In a solar toy, children connect wires by hand at four terminals, without tools. Each terminal takes one bare wire end, about 0.3 mm thick, anywhere near the middle of its length.

- Current: up to 75 mA at 1.5 V.
- Grip on the wire: a few newtons, unchanged after many connections.
- Two terminals stand on a 0.8 mm circuit board. Each is soldered in a 0.9 mm plated hole, 2.2 mm in from the board's edge; the terminal's body lies beyond the edge, its axis 0.75 mm to one side of the hole and about 1.75 mm below the board's upper face.
- The other two lie in round pockets, 4.7 mm across and 9.8 mm long. One end wall, 1.2 mm thick, has a slit just under 0.5 mm wide that grips the terminal's tail, 2 mm above the pocket's axis and 0.75 mm to one side; a lead is soldered on beyond it.
- The wire is slid in crosswise from the side, through slots 2.2 mm wide at the board and 3 mm wide at the pockets.
- All four are alike.
- Damp air and splashes.
- 800,000 a year.

A close-wound spring is clamp and contact in one: pushed in from the side, the taut wire wedges two turns apart, and they pinch it from both sides. The coil needn't bend aside, for which the pocket has no room. I wind 17 turns of 0.5 mm wire to 4.5 mm outside diameter. That makes a coil about 9.1 mm long, which fits the pocket and leaves room for a turn to move.

The turns are wound pressed together, for about 1.3 N of initial tension. One turn has a rate of about 10 N/mm, so a 0.3 mm wire adds 3 N, and the grip comes to some 4 N.

The wire runs on as a tail that leaves the coil along its axis, lies flat on the board and ends in a hook. The hook stands in the plated hole for soldering; at the pockets it stands outside the end wall, and the lead is soldered to it there.

Spring steel keeps its tension where copper wire would set. Nickel plating takes solder and resists damp. I wind the spring from wire that is already plated, because a bath would hardly reach between the closed turns, just where they pinch the copper. Nor does a bath then follow that could make the hard spring brittle.

The model, in build123d:

```python
"""Terminal spring. A close-wound coil along +z that pinches a wire's end, and its solder tail toward -z, hooked toward the axis.

The origin is on the coil's axis, at its first turn. On the circuit board +x is up, and the board's edge lies at z = -0.3.
"""

from build123d import *

COIL_WIRE, COIL_D, COIL_TURNS = 0.5, 4.5, 17  # wound tight, with 1.3 N of initial tension; it pinches a 0.3 wire end with 4 N
COIL_PITCH = COIL_WIRE + 0.005  # the turns are drawn just apart
COIL_R = (COIL_D - COIL_WIRE) / 2
COIL_L = COIL_PITCH * COIL_TURNS
TAIL_L, TAIL_BEND, HOOK_L = 1.15, 0.75, 0.8  # the tail ends in a hook

with BuildPart() as spring:
    with BuildLine() as turn:
        Helix(COIL_PITCH, COIL_L, COIL_R)
    start = turn.line.edge()
    with BuildLine() as tail:
        bend = TangentArc(start @ 0, (COIL_R, -TAIL_BEND, -TAIL_BEND), tangent=-(start % 0))
        straight = Line(bend @ 1, bend @ 1 + (bend % 1) * TAIL_L)
        hook = TangentArc(straight @ 1, straight @ 1 + (straight % 1 - Vector(1, 0, 0)) * TAIL_BEND, tangent=straight % 1)
        Line(hook @ 1, hook @ 1 + (hook % 1) * HOOK_L)
    path = Wire([*tail.edges(), start])
    with BuildSketch(Plane(start @ 0, z_dir=start % 0)):
        Circle(COIL_WIRE / 2)
    sweep(path=path)

result = spring.part
```
